We need the electrode that pulls electrons off a hot filament in an ionisation vacuum gauge and lets them through to the ion space behind. Measure everything from the feedthrough's face and the tube's axis. Two 1 mm pins, 14.8 mm apart and 3.1 mm off the axis, end 6 mm below the face; the electrode is carried on their filament side, and starts no nearer than 2.5 mm to the face because of the glass. The filament is 9.6 mm wide, hangs 11 to 12 mm below the face, and must stay 1.6 mm from the electrode.

The tube's bore is 22 mm and its floor lies 17.5 mm down. The electrode runs at 180 V in vacuum beside about 1 W of filament heat, and may not contaminate coatings. 2,000 a year.

The electrode has to be mostly open in front of the filament, yet stiff enough to hold a 1.6 mm gap. I cut it flat from 0.3 mm 304L by laser. It is clean in vacuum, spot welds to the pins, and with no bends its flatness is that of the sheet. A woven mesh would need a frame and more welds.

Eight slots of 1.2 x 6 mm at 1.6 mm pitch make a window 12.4 mm wide, from 8 to 14 mm below the face. It covers the 9.6 mm filament with 1.4 mm to spare at each side. The bars between are 0.4 mm, wider than the sheet is thick, and 77 % of the window is open.

Two 3 mm legs start 2.5 mm below the face, clear of the glass, and lap the pins by 3.5 mm. At 18 mm overall width the edges stay about 1.6 mm from the bore, and the lower end at 15 mm is 2.5 mm off the floor.

CAD program (OpenSCAD, mm):

```openscad
// Anode grid. Lies in x, y, with the feedthrough's face at y = 0; its two legs lap the pins.
// The side on the pins is z = 0, and the filament is toward +z; the tube's axis runs along y at x = 0, z = 2.6.

$fn = 96;

PIN_DEPTH = 6;
LAP_START = 2.5;
SHEET_T = 0.3;
PLATE_END = 15;
GRID_W = 18;
GRID_SLOTS = 8;
GRID_PITCH = 1.6;
GRID_SLOT = [1.2, 6];
CATHODE_DEPTH = 11;

module grid() {
    linear_extrude(SHEET_T)
        difference() {
            translate([-GRID_W / 2, -PLATE_END])
                square([GRID_W, PLATE_END - LAP_START]);
            translate([-(GRID_W - 6) / 2, -(PIN_DEPTH + 1)])
                square([GRID_W - 6, PIN_DEPTH + 1]);
            for (i = [0 : GRID_SLOTS - 1])
                translate([(i - (GRID_SLOTS - 1) / 2) * GRID_PITCH, -CATHODE_DEPTH])
                    square(GRID_SLOT, center = true);
        }
}

grid();
```
